The fork carriage of our 1500 kg stacker climbs in the mast on four rollers, two on each side. This part joins the two rollers of one side to the carriage's cross beams.

Heights are from the floor with the carriage down, and y runs from the mast's middle towards the forks. The roller stubs stand on the part's outer face at y = 0, at heights 140 and 520. Each has a 44 mm shoulder and a 16 mm locating spigot, 5 mm long. Two steel beams have their mast-side faces at y = 145, at heights 100 to 180 and 380 to 460.

The rollers' middles lie 23.5 mm outside the part's outer face. Each roller pushes with up to 15.7 kN, the upper one towards the mast and the lower one towards the forks, as reactions to the tipping load. Stay above 93 and below 568, where the mast's foot and its top tie come at the ends of travel, and on the fork side of y = -40. 400 a year, indoors.

The rollers push parallel to one plane and close beside it, so a flat plate is the right shape. It is S355, 15 mm thick, laser cut and welded edge-on to both beams.

The upper roller stands about 100 mm above the middle of the upper beam, which bends the plate with 15.7 kN x 100 mm = 1.57 kN m. The plate is 179 mm deep there, from y = -34 to 145, so the bending stress is only about 20 MPa. The roller stands 31 mm beside the plate's middle, and that twist adds 3 x 15.7 kN x 31 mm / (179 x 15²) = 36 MPa of shear. At each beam the same offset bends the plate across its thickness, where only 72 mm of its edge is welded on: up to 6 x 15.7 kN x 31 mm / (72 x 15²) = 180 MPa. That is the highest stress in the plate and half the yield stress of S355, so the 15 mm are needed for strength. The depth is there for stiffness: if this plate gives, the fork tips sag.

Lower down, a window of 80 x 170 mm takes out 1.5 kg. The strips left beside it are 64 and 35 mm wide, with 129.5 mm between their middles, so 1.57 kN m puts 12 kN, or 23 MPa, in the narrower one. The window's corners are rounded at 30 mm.

Two 16 mm holes locate the stubs, whose shoulders are then welded round. The plate runs from 108 to 555 mm high, which leaves 15 mm below and 13 mm above at the ends of travel.

The part in CadQuery (millimetres):

```python
"""Carriage plate."""

import cadquery as cq

CARRIAGE_ROLLER_Z = (140, 520)
STUB_SPIGOT = 16
PLATE_T = 15
BEAM_Y = 145
BEAM_HIGH = 80
BEAM_Z = (100, 380)


def window(u0, u1, v0, v1, radius):
    """A rounded window through the plate."""
    return (
        cq.Workplane("YZ")
        .center((u0 + u1) / 2, (v0 + v1) / 2)
        .rect(abs(u1 - u0), abs(v1 - v0))
        .extrude(PLATE_T)
        .edges("|X")
        .fillet(radius)
    )


low, high, top = BEAM_Z[0] + 8, BEAM_Z[1] + BEAM_HIGH - 8, CARRIAGE_ROLLER_Z[1] + 35
plate = (
    cq.Workplane("YZ")
    .polyline([(-34, low), (BEAM_Y, low), (BEAM_Y, high), (40, top), (-34, top)])
    .close()
    .extrude(PLATE_T)
)
for y, z, radius in [(-34, low, 25), (40, top, 40), (-34, top, 30)]:
    plate = plate.edges(cq.selectors.NearestToPointSelector((PLATE_T / 2, y, z))).fillet(radius)

spigots = (
    cq.Workplane("YZ")
    .pushPoints([(0, z) for z in CARRIAGE_ROLLER_Z])
    .circle(STUB_SPIGOT / 2)
    .extrude(PLATE_T)
)

result = plate.cut(window(30, 110, 215, 385, 30)).cut(spigots)
```
